A tablet has to sit on a robot's upright chest, leaning back for standing visitors.

- The chest offers a flat, upright pad, 98 mm square. Four M4 screws on a 75 mm square come through it from inside and stand 6 mm out.
- The tablet's back leans 15 degrees from upright. Its middle is 28 mm ahead of the pad and level with the pad's centre.
- The tablet weighs 420 g and is 210 mm wide, 142 high and 7 thick. An 18 mm barrel along its top edge stands 11 mm behind the back.
- Its socket, 8 mm wide, is in the bottom edge, 40 mm off the middle.
- The lead leaves the chest through a 13 mm hole, 62 mm to the side of the pad's centre and 23 below.
- Visitors tap and press with up to 50 N.
- The tablet is held by adhesive tape and should not hang on the tape alone.

Needed: 24 a year.

Two flat faces at 15 degrees make a wedge, so I print one in nylon powder: a hollow box with 2.4 mm walls, which would take several pieces in folded sheet.

The box is 98 mm square like the pad, so it also stays clear of the lead's hole. Four 20 mm posts run from the screws to the tablet's plate, so a press on the glass goes straight into the chest. Each post has a 5.6 mm hole for an M4 heat-set insert, because the screws engage only 6 mm and nylon threads would wear.

The plate is 150 x 124 mm and 3 mm thick, a wide field for the tape. It stops 2 mm below the barrel, which stands behind the tablet's back. A 56 mm window behind the tablet's middle saves material.

A ledge 7 mm deep carries the tablet's weight. It is 68 mm wide, so it ends 2 mm before the socket.

CAD program (FreeCAD, mm):

```python
"""Screen mount. A wedge with a ledge; the tablet stands on the ledge and is bonded to the plate with tape, whose thickness is left out.
The origin is on the floor under the robot's middle, with z up, and the robot faces -y; the pad's centre is at (0, -102, 1103)."""

import FreeCAD as App
import Part
from FreeCAD import Vector

WALL = 2.4  # printed covers
INSERT = {3: (4, 4), 4: (5.6, 6)}  # heat-set inserts in nylon: hole, length
TABLET_H = 142
TABLET_T = 7
BARREL_D = 18
TABLET_TILT = 15
TABLET_Y, TABLET_Z = -130, 1103  # the middle of its back
PAD = 98
PAD_Y = -102
SCREEN_PITCH = 75


def square_of(w, h=None):
    return [(x * w / 2, y * (h or w) / 2) for x in (-1, 1) for y in (-1, 1)]


def front(y):
    """A plane with x to the right and z up, which looks forward."""
    return App.Placement(Vector(0, y, 0), App.Rotation(Vector(1, 0, 0), 90))


def panel(plane, w, h, r, depth, at=(0, 0)):
    corner = Vector(at[0] - w / 2, at[1] - h / 2, min(depth, 0))
    box = Part.makeBox(w, h, abs(depth), corner)
    box = box.makeFillet(r, [e for e in box.Edges if e.BoundBox.ZLength > 1])
    return box.transformed(plane.toMatrix())


def discs(y, points, d, depth):
    return [Part.makeCylinder(d / 2, depth, Vector(x, y, z), Vector(0, -1, 0)) for x, z in points]


def insert_holes(y, points, m):
    hole, length = INSERT[m]
    return discs(y, points, hole, length + 2)


SCREEN_HOLES = [(x, TABLET_Z + z) for x, z in square_of(SCREEN_PITCH)]
SCREEN = App.Placement(Vector(0, TABLET_Y, TABLET_Z), App.Rotation(Vector(1, 0, 0), 90 - TABLET_TILT))

low, high = -TABLET_H / 2, TABLET_H / 2 - BARREL_D - 2

part = panel(front(PAD_Y), PAD, PAD, 8, 60, (0, TABLET_Z))
part = part.cut(panel(front(PAD_Y), PAD - 2 * WALL, PAD - 2 * WALL, 6, 60, (0, TABLET_Z)))
part = part.multiFuse(discs(PAD_Y, SCREEN_HOLES, 20, 60))
ahead = Part.makeBox(200, 200, 100, Vector(-100, -100, 0))
part = part.cut(ahead.transformed(SCREEN.toMatrix()))
part = part.multiFuse([
    panel(SCREEN, 150, high - low + 2, 3, -3, (0, (high + low) / 2 - 1)),
    panel(SCREEN, 68, 2, 0.5, TABLET_T, (0, low - 1)),
]).removeSplitter()
part = part.cut(panel(SCREEN, 56, 56, 10, -4))
for hole in insert_holes(PAD_Y, SCREEN_HOLES, 4):
    part = part.cut(hole)

result = part.removeSplitter()
Part.show(result)
```
